- Keeps a toothed belt from running off the side of a small pulley; one at each end of the teeth.
- Datum: the end face of the teeth, on the pulley's axis.
- Pulley: 26 mm across the teeth, with a 22 mm seat beyond their end. After fitting, a lip on the pulley is staked out to 22.8 mm against the ring's outer face.
- Belt: its back stands 1.2 mm above the teeth. It touches the ring lightly from the side and must not catch on an edge.
- Room: 36 mm across, 2 mm along the axis.
- Indoors, behind a guard, 40 C.
- 40,000 a year, two for each pulley.

The belt only brushes this ring, so thin sheet is enough, and 40,000 a year suits a press. Aluminium 5052-H32, 0.91 mm thick, takes the bend without cracking and needs no plating indoors.

The bore is 22.2 mm, which slips over the 22 mm seat. The staked lip then overlaps it by 0.3 mm all round.

Up to 26 mm the ring is flat and bears on the ends of the teeth. From there it flares away from the belt by 10 degrees, so a wandering belt meets a slope and is led back instead of rubbing on an edge. The rim ends at 31 mm. The belt's back runs at 26 + 2 x 1.2 = 28.4 mm, so the ring stands 1.3 mm above it.

It is blanked as a plain washer, then flared and trimmed to size. Both ends of the pulley take the same piece, turned round.

CAD program (FreeCAD, mm):

```python
"""Pulley flange."""

from math import radians, tan

import FreeCAD as App
import Part
from FreeCAD import Vector

PULLEY_D = 26
RIM_D = 31
RIM_BORE = 22.2
RIM_T = 0.91
RIM_FLARE = 10


def half_section(*points):
    """The section of a round piece, from (diameter, z) corners."""
    corners = [Vector(d / 2, 0, z) for d, z in points]
    return Part.Face(Part.makePolygon(corners + corners[:1]))


def rim_face(outside, z=0):
    """A face of the pulley flange, from its knee outward."""
    return [(PULLEY_D, z), (outside, z + (outside - PULLEY_D) / 2 * tan(radians(RIM_FLARE)))]


section = half_section((RIM_BORE, RIM_T), (RIM_BORE, 0), *rim_face(RIM_D), *rim_face(RIM_D, RIM_T)[::-1])
flange = section.revolve(Vector(0, 0, 0), Vector(0, 0, 1), 360)

result = flange
Part.show(result)
```
